- One of the two runners on which a cargo drone stands and lands, 46 kg loaded.
- Positions run along the runner from its middle.
- Two leg fittings hold it at 66 mm to each side. Each is 44 mm long with a round bore of 20.2 mm, and has a 4.1 mm rivet hole on its outboard side.
- Foam feet, 185 mm long with an 18.8 mm bore, are pushed over both ends. Their middles lie 242 mm out, and their far ends at 335 mm.
- Worst case: a 3 g landing wholly on one foot, 1.35 kN.
- Grass, gravel and wet ground.
- Six hundred are needed a year.

The foot's middle lies 154 mm beyond the leg fitting, so the worst landing bends the runner with 1.35 kN x 0.154 m = 208 N m. A 20 mm tube with a 2 mm wall has a section of 464 mm³ and sees about 450 MPa. 7075-T6 bears that just short of yield, near 500 MPa; 6061, at about 276, would bend. The outside diameter follows from the fittings' bores.

The runner is straight tube, sawn to 666 mm, so it ends 2 mm inside the foam and no metal edge touches the ground. Both ends are faced and chamfered 0.5 mm inside and out, because the tight foam must slide on without being cut.

Each fitting is held by one rivet, through a 4.1 mm hole in the outboard wall only. The tube is anodised against wet ground.

The model, in CadQuery:

```python
"""Skid."""

import cadquery as cq

SIDES = (1, -1)
RIVET_HOLE = 4.1
LEG_Y = 66
LEG_D = 20
LEG_WALL = 2
SKID_L = 666
SKID_CHAMFER = 0.5  # both ends, inside and out

skid = (
    cq.Workplane("XZ")
    .workplane(offset=-SKID_L / 2)
    .circle(LEG_D / 2)
    .circle(LEG_D / 2 - LEG_WALL)
    .extrude(SKID_L)
    .faces("|Y")
    .edges()
    .chamfer(SKID_CHAMFER)
)

rivet_holes = (
    cq.Workplane("YZ")
    .pushPoints([(s * LEG_Y, 0) for s in SIDES])
    .circle(RIVET_HOLE / 2)
    .extrude(LEG_D)
)

result = skid.cut(rivet_holes)
```
